A locked clamp is freed by a small lever inside its moving handle. Take the lever's 3 mm rivet as origin, x to the rear, y towards the fixed handle.

The moving handle is a U, 8 mm wide inside. Its floor lies at y = -9.5 ahead of x = -11 and falls to -17 further back. Behind x = 21 its side walls end at about y = -11, and the handle itself ends at x = 63. The fixed grip's underside is at y = 22.

A toggle link, 7.5 mm thick, comes to rest on the lever at y = -4.5, between x = -25.7 and -22.7, pressing with up to 130 N. This is the toggle's solid stop, so the load should go straight into the handle's floor. To free the clamp, the lever has to lift the link by at least 4 mm when a finger presses its rear end down with no more than 60 N.

Make it for 20,000 clamps a year, gloved hands and damp air.

Stop and lever can be one pressing. It is a U of 1.5 mm C45 sheet, 7.6 mm wide, open towards the link. The nose lies with its back on the handle's floor and carries the link on the edges of both walls, 5 mm up, so a locked clamp does not load the rivet.

Once the lever turns, the link bears on it 25.7 mm ahead of the pivot, and a finger presses about 60 mm behind it. That turns 130 N into about 56 N before friction. Friction of 0.15 under the link and at the rivet adds about 2 N, so the lever needs about 58 N. This sets the paddle's length: were it 3 mm shorter, the finger would press 57 mm behind the pivot and need about 61 N, 1 N too much. The tail can drop 11° before it meets the handle, which lifts the link by 25.7 × sin 11° = 4.9 mm.

Behind the handle's high walls the U widens to a 15 mm paddle with a rounded end, for a gloved finger. It ends at x = 67, 4 mm past the handle.

Blanking, pressing and piercing suit the open U. Hardening protects the narrow edges under the link, and nickel keeps off rust.

CAD program (CadQuery, mm):

```python
"""Release lever, in the clamp's coordinates: the rivet, the brief's origin, lies at LEVER_PIVOT."""

from math import radians, sin, tan
import cadquery as cq

LEVER_PIVOT = (103, -26)
LEVER_RIVET = 3
HOLE_PLAY = 0.1
FLOOR_Y = -35.5
LEVER_T = 1.5
LEVER_W = 7.6
LEVER_R = 3.75
LEVER_END = 170  # lets a finger press 60 behind the rivet
PADDLE_W, PADDLE_X, PADDLE_L = 15, 128, 32
NOSE_X, NOSE_Y = 74, FLOOR_Y + 5  # the nose lies on the handle's floor, and the link bears on both its walls
NOSE_TRIM = NOSE_Y - 0.08  # less an allowance for the trimmed edge
LEVER_BACK = [(NOSE_X - 15, FLOOR_Y, 0), (88, FLOOR_Y, 30), (102, -33, 40), (124, -33, 40), (184, -21.5, 0)]
LEVER_OUTLINE = [(NOSE_X, -38, 0), (NOSE_X, NOSE_TRIM, 1), (87, NOSE_TRIM, 6), (101, -19.5, 7), (123, -28.5, 25), (166, -21.4, 6),
                 (173, -24.4, 0), (173, -38, 0)]
DEEP = 50  # beyond any wall or lip


def rounded(corners):
    """The line through these corners, each with its radius."""
    points = [cq.Vector(x, y) for x, y, _ in corners]
    line = cq.Workplane("XY").moveTo(points[0].x, points[0].y)
    for i in range(1, len(corners) - 1):
        corner, r = points[i], corners[i][2]
        if r == 0:
            line = line.lineTo(corner.x, corner.y)
            continue
        back = (points[i - 1] - corner).normalized()
        ahead = (points[i + 1] - corner).normalized()
        half = back.getAngle(ahead) / 2
        start = corner + back * (r / tan(half))
        end = corner + ahead * (r / tan(half))
        middle = corner + (back + ahead).normalized() * (r / sin(half) - r)
        line = line.lineTo(start.x, start.y).threePointArc((middle.x, middle.y), (end.x, end.y))
    return line.lineTo(points[-1].x, points[-1].y)


def through(at, d):
    """A hole across the tool."""
    return cq.Workplane("XY").moveTo(*at).circle(d / 2).extrude(DEEP / 2, both=True)


def tail_end(x, width):
    """All that lies ahead of a tail that is rounded off at x."""
    return (
        cq.Workplane("XZ")
        .center(x - 2 * DEEP, 0)
        .rect(4 * DEEP, width + 0.5)
        .extrude(2 * DEEP)
        .edges("|Y")
        .fillet(width / 2 - 1)
    )


def lever_body(wall=0):
    """The lever's U, which widens into a paddle."""
    path = rounded(LEVER_BACK).wire().val()
    sections = []
    for step in range(31):
        origin = path.positionAt(step / 30)
        place = cq.Plane(origin=origin, xDir=(0, 0, -1), normal=path.tangentAt(step / 30))
        flare = min(max((origin.x - PADDLE_X) / PADDLE_L, 0), 1)
        width = LEVER_W + (PADDLE_W - LEVER_W) * sin(radians(90 * flare)) ** 2
        section = cq.Workplane(place).center(0, wall + 11).rect(width - 2 * wall, 22).val()
        sections.append(section.fillet2D(LEVER_R - wall, section.Vertices()))
    return cq.Workplane(obj=cq.Solid.makeLoft(sections))


result = (
    lever_body()
    .intersect(rounded(LEVER_OUTLINE).close().extrude(DEEP, both=True))
    .intersect(tail_end(LEVER_END, PADDLE_W))
    .cut(lever_body(LEVER_T))
    .cut(through(LEVER_PIVOT, LEVER_RIVET + HOLE_PLAY))
)
```
